A vacuum robot's raised arm turns on a 115 mm riser, and inside both stands this fixed toothed pulley, whose HTD 5M belt, 9 mm wide, must turn the elbow's 36-tooth pulley twice as far as the arm's first link. Measured from the link's underside, the belt runs at 39 to 48 mm in a bay 120 mm across and 36 to 50 mm high; below are a 25 mm bore through link and riser, a 20 × 32 × 7 mm ball bearing in the riser's top at −8 to −1 mm, the turning motor hub (top at −115 mm, bore 16.2 mm, with a magnetic-fluid seal on the post that keeps the room's air below out of the vacuum), and a blind 16 mm hole in the fixed aluminium turret, from −181 to −193 mm. The pulley goes in last, from above, takes back the motor's peak torque of 28 N·m and works at 1 Pa; we build 60 a year.

The difficulty is the height. At peak torque the belt pulls with 28 / 0.0573 = 490 N, 224.5 above the turret's hole. Held only there, the 16 post would see 110 N·m on 402 mm³, or 274 MPa. Its hardened steel would bear that, but the post would bend by 0.34 at the hub's top, where the gap is 0.08. The post therefore also runs in the riser's bearing, 48 below the belt's middle. There 490 N × 48 mm on a 20 section gives 30 MPa.

I turn post and pulley from one bar of age-hardened 17-4PH stainless steel and cut the 72 teeth by wire; the rim has no flange in the wire's way. Each step of the post has its task:

- **24 neck:** fills most of the link's 25 bore, and ends 0.5 above the bearing's inner ring.
- **20.012 seat:** 8.5 long, a light press in the bearing.
- **19 shaft:** slides freely through the bearing as the pulley is lowered, and ends 1 above the turning hub.
- **16.04 foot:** passes the hub and is pressed into the turret, led in by a chamfer of 1.

Two choices guard the vacuum and the bearing:

- **Steel:** the motor's magnetic-fluid seal needs a magnetic shaft, which 304 is not, so round a post of 304 it would let air into the vacuum. 17-4PH is magnetic. I buy the bar already hardened, so that no heat treatment moves the fits.
- **Neck:** without its gap of 0.5, it would meet the bearing's ring just as the foot meets the hole's floor. If the neck then landed first, the foot's press force, 109 MPa × 553 mm² × 0.1 = 6 kN, would go through the bearing's balls, which bear about 1.2 kN endways. With the gap, the foot lands first.

CAD program (CadQuery, mm):

```python
"""Tall shoulder pulley. z = 0 is the floor of the belt's bay, 36 above the link's underside."""

import math
import cadquery as cq


def sin(angle):
    return math.sin(math.radians(angle))


def cos(angle):
    return math.cos(math.radians(angle))


def swung(point, angle):
    """A point of the plan, turned about the origin."""
    return (point[0] * cos(angle) - point[1] * sin(angle), point[0] * sin(angle) + point[1] * cos(angle))


SERVO_DEPTH = 52
SERVO_TOP = 13
UPPER_FLOOR = 36
BELT_PITCH = 5
BELT_LINE = 0.57
BELT_Z = 3
BELT_W = 9
TOOTH_D = 3.2
TOOTH_DEPTH = 2.2
TOOTH_FLARE, TOOTH_TIP_R = 6, 0.5  # the HTD 5M groove: a round root, flanks that open outward, and round tips, 4.3 across the mouth
BIG_TEETH = 72
BIG_PULLEY = round(BIG_TEETH * BELT_PITCH / math.pi - 2 * BELT_LINE, 2)
PULLEY_TOP = BELT_Z + BELT_W + 1
POST_D = 16  # of 17-4PH, since the motor's magnetic-fluid seal needs a magnetic shaft
POST_TIGHT = 0.04
POST_NECK = 24

SHAFT_FIT = 0.012
POST_FOOT = SERVO_TOP + SERVO_DEPTH + 13
RISER = 115
STEADY_BORE, STEADY_W, STEADY_Z = 20, 7, -UPPER_FLOOR - 8  # 6804, in the riser's top: it takes the belt's pull off the tall pulley's seat
NECK_GAP = 0.5  # from the bearing's ring up to the neck, so that the foot lands first


def outline(points, z):
    """A closed wire at the height z from corners (u, v, radius), each of them round."""
    corners = [cq.Vector(u, v) for u, v, _ in points]
    wire = cq.Workplane("XY", origin=(0, 0, z))
    for k, (_, _, radius) in enumerate(points):
        here = corners[k]
        back = (corners[k - 1] - here).normalized()
        ahead = (corners[(k + 1) % len(points)] - here).normalized()
        half = back.getAngle(ahead) / 2
        reach = radius / math.tan(half)
        start, end = here + back * reach, here + ahead * reach
        middle = here + (back + ahead).normalized() * (radius / math.sin(half) - radius)
        wire = wire.lineTo(start.x, start.y) if k else wire.moveTo(start.x, start.y)
        wire = wire.threePointArc((middle.x, middle.y), (end.x, end.y))
    return wire.close()


def toothed_outline(d, count):
    """Each groove is a narrow vee, rounded at its root and at both tips."""
    apex = d / 2 - TOOTH_DEPTH + TOOTH_D / 2 * (1 - 1 / sin(TOOTH_FLARE))
    flank = math.sqrt(d * d / 4 - (apex * sin(TOOTH_FLARE)) ** 2) - apex * cos(TOOTH_FLARE)
    x, y = swung((flank, 0), TOOTH_FLARE)
    vee = [(apex + x, -y, TOOTH_TIP_R), (apex, 0, TOOTH_D / 2), (apex + x, y, TOOTH_TIP_R)]
    return [(*swung(corner, 360 * k / count), corner[2]) for k in range(count) for corner in vee]


def shoulder_pulley(riser, *necks):
    """necks: the diameter and the lower end of each step of its post."""
    pulley = outline(toothed_outline(BIG_PULLEY, BIG_TEETH), BELT_Z - 1).extrude(PULLEY_TOP - BELT_Z + 1)
    for d, z in (*necks, (POST_D + POST_TIGHT, -UPPER_FLOOR - riser - POST_FOOT)):
        pulley = pulley.union(cq.Workplane("XY", origin=(0, 0, z)).circle(d / 2).extrude(BELT_Z - z))
    return pulley.faces("<Z").edges().chamfer(1)


result = shoulder_pulley(
    RISER,
    (POST_NECK, STEADY_Z + STEADY_W + NECK_GAP),
    (STEADY_BORE + SHAFT_FIT, STEADY_Z - 1),
    (STEADY_BORE - 1, 1 - UPPER_FLOOR - RISER),
)
```
